In a three-plunger pump, this rod turns a crank journal's motion into a plunger's stroke, pushing with 5.4 kN at 1,725 rpm in splashed oil. Take the journal's centre as datum. The journal is 37.93 mm in diameter and circles at 3.6 mm radius; the next rods are 34 mm away on either side. The plunger's pin, 12 mm in diameter and 28 mm long, lies 45 mm ahead. It is pressed through a tongue 9 mm wide that reaches 10 mm back toward the crank. A fixed guide starts 60 mm ahead of the crankshaft's axis. A separate cap closes the journal end with two M6 screws at ±25 mm; its locating lips are 1.5 mm deep, with flanks at −29.52 and +30.52 mm. The pump line uses 24,000 rods a year.

The push passes through the pin, so the fork uses the pin's full length. It is 28 mm across with a 9.3 mm gap for the tongue, and its eyes bear 5,400 / (12 × 18.7) = 24 MPa. Neighbouring forks stay 6 mm apart. The eyes are 20 mm round: with the pin at its foremost, 48.6 mm, they stop 1.4 mm short of the guide.

Die-cast A380 suits the volume, and a slide forms the fork. The gap is then milled to a floor 32 mm from the journal's centre, 3 mm clear of the tongue. Both ends are bored in one set-up with the cap screwed on, which keeps them parallel and the big end round.

Recesses 1.7 mm deep take the cap's lips, so the flat faces close first. Oil enters each eye through a 3 mm hole on the side away from the crank, which the push leaves unloaded. Grooves at the split feed the big end.

The part in FreeCAD (millimetres):

```python
"""Connecting rod."""

import math

import FreeCAD as App
import Part
from FreeCAD import Vector

ROD_LENGTH, ROD_W, ROD_RING, ROD_EYE = 45, 22, 24, 10
BIG_END = 38
ROD_BOLT, LUG_W, LUG_H, LUG_END = 25, 12, 14, 33
REGISTER = (-29.5, 30.5)
REBATE = 1.7
FORK_W, FORK_GAP, FORK_ROOT, FORK_FLOOR = 28, 9.3, 25, 32  # cored to its root, milled to its floor
OIL_HOLE, OIL_GROOVE, EYE_OIL_Y = 3, 0.8, (FORK_W + FORK_GAP) / 4
PIN_RUNS = 12.03
STOCK = 0.5
DRAFT = 1.5

X, Y = Vector(1, 0, 0), Vector(0, 1, 0)


def inset(y):
    """How far the draft has drawn a side in at y."""
    return abs(y) * math.tan(math.radians(DRAFT))


def lug_outline(y):
    x, z = LUG_H + STOCK - 1, LUG_END - 1
    r = 1 - inset(y)
    k = r * math.sqrt(0.5)
    a, b = Vector(0, y, -z - r), Vector(x, y, -z - r)
    c, d = Vector(x + r, y, -z), Vector(x + r, y, z)
    e, f = Vector(x, y, z + r), Vector(0, y, z + r)
    return Part.Wire([
        Part.LineSegment(a, b).toShape(),
        Part.Arc(b, Vector(x + k, y, -z - k), c).toShape(),
        Part.LineSegment(c, d).toShape(),
        Part.Arc(d, Vector(x + k, y, z + k), e).toShape(),
        Part.LineSegment(e, f).toShape(),
        Part.LineSegment(f, a).toShape(),
    ])


def big_end():
    """Half of the big end with its two bolt lugs, as cast, from the split toward +x."""
    profile = Part.makePolygon([
        Vector(0, -ROD_W / 2, 0),
        Vector(0, -ROD_W / 2, ROD_RING - 0.3),
        Vector(0, 0, ROD_RING),
        Vector(0, ROD_W / 2, ROD_RING - 0.3),
        Vector(0, ROD_W / 2, 0),
        Vector(0, -ROD_W / 2, 0),
    ])
    ring = Part.Face(profile).revolve(Vector(0, 0, 0), Y, 180)
    lugs = Part.makeLoft([lug_outline(y) for y in (-LUG_W / 2, 0, LUG_W / 2)], True, True)
    return ring.fuse(lugs)


def shank_outline(y):
    start, end = LUG_H + 2, ROD_LENGTH
    slope = math.atan2(16 - (ROD_EYE - 0.5), end - start)
    drop = inset(y) / math.cos(slope)
    z1, z2 = 16 - drop, ROD_EYE - 0.5 - drop
    return Part.makePolygon([
        Vector(start, y, -z1),
        Vector(end, y, -z2),
        Vector(end, y, z2),
        Vector(start, y, z1),
        Vector(start, y, -z1),
    ])


def rod_blank():
    shank = Part.makeLoft([shank_outline(y) for y in (-ROD_W / 2, 0, ROD_W / 2)], True, True)
    eye = [
        Part.makeCone(ROD_EYE, ROD_EYE - inset(FORK_W / 2), FORK_W / 2, Vector(ROD_LENGTH, 0, 0), side)
        for side in (Y, -Y)
    ]
    return big_end().fuse(shank).fuse(eye[0].fuse(eye[1]))


def fork_gap():
    """The gap between the fork's cheeks as a slide draws it, with stock for milling."""
    root, end = FORK_GAP / 2 - 1.2, FORK_GAP / 2
    core = Part.makeCylinder(FORK_ROOT, ROD_W, Vector(0, ROD_W / 2, 0), -Y)
    z = 6 - ROD_RING
    outline = Part.makePolygon([
        Vector(LUG_H + 2, -root, z),
        Vector(ROD_LENGTH + 25, -end, z),
        Vector(ROD_LENGTH + 25, end, z),
        Vector(LUG_H + 2, root, z),
        Vector(LUG_H + 2, -root, z),
    ])
    gap = Part.Face(outline).extrude(Vector(0, 0, 2 * (ROD_RING - 6)))
    gap = gap.cut(core).removeSplitter()
    curved = [e for e in gap.Edges if not isinstance(e.Curve, (Part.Line, Part.LineSegment))]
    return gap.makeFillet(1.5, curved)


def big_end_bore():
    """The bore, with a groove on each side of the split that lets oil in across its width."""
    tip = BIG_END / 2 + OIL_GROOVE
    bore = Part.makeCylinder(BIG_END / 2, 2 * ROD_W, Vector(0, ROD_W, 0), -Y)
    for z in (-tip + 3, tip - 3):
        groove = Part.makePolygon([
            Vector(3, ROD_W, z),
            Vector(0, ROD_W, z + 3),
            Vector(-3, ROD_W, z),
            Vector(0, ROD_W, z - 3),
            Vector(3, ROD_W, z),
        ])
        bore = bore.fuse(Part.Face(groove).extrude(Vector(0, -2 * ROD_W, 0)))
    return bore


rod = rod_blank().cut(fork_gap()).cut(big_end_bore())
rod = rod.cut(
    Part.makeBox(ROD_LENGTH, FORK_GAP, 2 * ROD_RING, Vector(FORK_FLOOR, -FORK_GAP / 2, -ROD_RING))
)
for z in REGISTER:  # for the cap's lips
    bottom = z if z > 0 else z - LUG_W * 2 
    rod = rod.cut(
        Part.makeBox(2 * REBATE, ROD_W, LUG_W * 2, Vector(-REBATE, -ROD_W / 2, bottom))
    )
rod = rod.cut(
    Part.makeCylinder(PIN_RUNS / 2, 2 * ROD_W, Vector(ROD_LENGTH, ROD_W, 0), -Y)
)
for y in (-EYE_OIL_Y, EYE_OIL_Y):  # oil enters the eyes on their unloaded side
    rod = rod.cut(Part.makeCylinder(OIL_HOLE / 2, 2 * ROD_EYE, Vector(ROD_LENGTH, y, 0), X))
for z in (-ROD_BOLT, ROD_BOLT):
    rod = rod.cut(Part.makeCylinder(6 / 2, LUG_H + 1, Vector(0, 0, z), X))

result = rod.removeSplitter()
Part.show(result)
```
